At each corner of a delivery robot's base a swivel castor has to be tied to the base plate below and the deck above. For the right rear corner, measured from the robot's centre with x right and y back: two M6 posts come up from the base plate at (105, 96) and (134, 96), and one M6 post goes up to the deck from (180, 165). The castor turns about (136, 172). Its plate has 8.2 mm holes at 51.5 in x and 61.5 in y, is 2.5 mm thick, and lies under the bracket, 100 mm above the floor. A small sensor holder hangs from two M3 screws at (76, 224) and (86, 224). Up to 400 N comes up through the wheel, whose contact trails the swivel by 24 mm. A rib of the side cover is at x = 195. The other corners are mirror images, and one part should serve all four: 12,000 a year.

One flat plate serves all four corners if it works either way up, so every hole goes straight through and the threads can be entered from both faces. I cut it by laser from 9.53 mm mild steel, drill the 2.5 mm pilots of the two M3 threads, which are too fine for the laser in so thick a plate, tap it and zinc plate it.

The castor's M8 screws get 9.5 mm of thread, more than their diameter, with no nuts on top. Suppose the deck post helps not at all. Then 400 N acts 76 + 24 = 100 mm from the two lower posts, and the section through their holes, 43.6 mm of steel, sees 40,000 / 660 = 61 MPa. The steel yields at 235.

The outline joins the three posts and the castor's pad, with 5 mm corners. It stops at x = 194, just inside the cover's rib. A tab runs inward to the sensor's two screws.

The part in build123d (millimetres):

```python
"""Castor bracket. It carries a castor and a cliff sensor, between two posts from the chassis and one to the deck; two of the four lie turned over.
x and y are the robot's, at the right rear corner; z = 0 is the middle of the plate's thickness, 104.8 above the floor."""

from build123d import *

SIDES = (1, -1)  # +x first, then -x
CLEAR = {3: 3.4, 4: 4.5, 5: 5.5, 6: 6.6, 8: 9}  # ISO 273 clearance holes
CASTOR_AT = (136, 172)
CASTOR_HOLES = (51.5, 61.5)
CASTOR_PAD, MOUNT_T = (35, 42), 9.53  # the bracket round a castor's middle, and its thickness
POST_AT = (180, 165)
CASTOR_POSTS = [(105, 96), (134, 96)]
CLIFF_BEND = (81, 216)
CLIFF_W = 20
CLIFF_FOOT = 14
CLIFF_FOOT_SCREW = (5, 8)


def both(x, y):
    """The four mirror images of x, y."""
    return [(s * x, t * y) for s in SIDES for t in SIDES]


def drill(d, places, reach=8):
    """Holes through the wall at places, in the part that is being built."""
    with Locations(*places):
        Cylinder(d / 2, 2 * reach, mode=Mode.SUBTRACT)


def about(centre, points):
    return [(centre[0] + x, centre[1] + y) for x, y in points]


def paired(points):
    """Points on the right side, then their mirror images."""
    return [(s * x, y) for s in SIDES for x, y in points]


CASTORS = both(*CASTOR_AT)  # right rear, right front, left rear, left front
CASTOR_SCREWS = [about(c, both(CASTOR_HOLES[0] / 2, CASTOR_HOLES[1] / 2)) for c in CASTORS]

((inner, y), (outer, _)), (px, py), (cx, cy), edge = CASTOR_POSTS, POST_AT, CLIFF_BEND, 10
(side, end), tab, toe = about(CASTOR_AT, [CASTOR_PAD])[0], cx - CLIFF_W / 2, cy + CLIFF_FOOT
with BuildPart() as bracket:
    with BuildSketch() as plan:
        Polygon((inner - edge, y - edge), (outer + edge, y - edge), (px + 14, py - 15), (px + 14, py + 15), (side, end), (inner + edge, end), (inner - edge, toe), (tab, toe), (tab, cy - 4),
                (inner - edge, cy - 20), align=None)
        fillet(plan.vertices(), 5)
    extrude(amount=MOUNT_T / 2, both=True)
    drill(CLEAR[6], [*CASTOR_POSTS, POST_AT])
    drill(8, CASTOR_SCREWS[0])
    drill(3, about(CLIFF_BEND, paired([CLIFF_FOOT_SCREW])))

result = bracket.part
```
